This plate takes the heat of a 135 W server processor and passes it to a soldered fin stack; two a server, 5,000 a year. All positions are from the processor's centre. The processor's lid is 56.5 mm across and 77.5 mm along the air stream. Four shoulder screws, 5 mm in diameter, stand at the corners of a rectangle 62 mm across and 99 mm along. Their springs, 10 mm in diameter, press on the plate with about 235 N each. Three flat heat pipes, 8 x 3 x 113 mm, must lie along the air stream, flush with the top, and be soldered in. The fins stand on the top, 76.4 mm across and 84 mm along. The socket's frame below allows 78 x 113 mm.

Heat has to spread from the lid to a longer fin stack, so the plate is copper, 78 x 113 x 5 mm. It is milled from above in one setting, then turned over and faced flat for the processor.

Three open grooves, 8.1 mm wide and 3 mm deep, run the full length at 14 mm pitch. They hold the pipes flush, with 0.05 mm a side for solder, and leave 2 mm of copper between pipe and processor. All three lie above the lid. Open grooves are simple to mill and let the pipes drop in from above.

The corner holes are 5.5 mm, so the plate can tilt slightly and settle on the lid. The springs push 10.75 mm beyond the lid's edge. Counting only the full-thickness copper beside the grooves, the stress there is 2 x 235 x 10.75 / 224 = 23 N/mm², which is low.

The part in FreeCAD (millimetres):

```python
"""Heat sink base."""

import FreeCAD as App
import Part
from FreeCAD import Vector

SINK = (78, 113, 5)
SINK_SCREWS = (62, 99)
SINK_HOLE = 5.5
HEAT_PIPE = (8, 113, 3)
HEAT_PIPE_XS = (-14, 0, 14)

base = Part.makeBox(*SINK, Vector(-SINK[0] / 2, -SINK[1] / 2, 0))

holes = [
    Part.makeCylinder(SINK_HOLE / 2, SINK[2], Vector(x, y, 0))
    for x in (-SINK_SCREWS[0] / 2, SINK_SCREWS[0] / 2)
    for y in (-SINK_SCREWS[1] / 2, SINK_SCREWS[1] / 2)
]

pipe_width = HEAT_PIPE[0] + 0.1
pipes = [
    Part.makeBox(
        pipe_width,
        SINK[1],
        HEAT_PIPE[2],
        Vector(x - pipe_width / 2, -SINK[1] / 2, SINK[2] - HEAT_PIPE[2]),
    )
    for x in HEAT_PIPE_XS
]

result = base.cut(holes + pipes).removeSplitter()
Part.show(result)
```
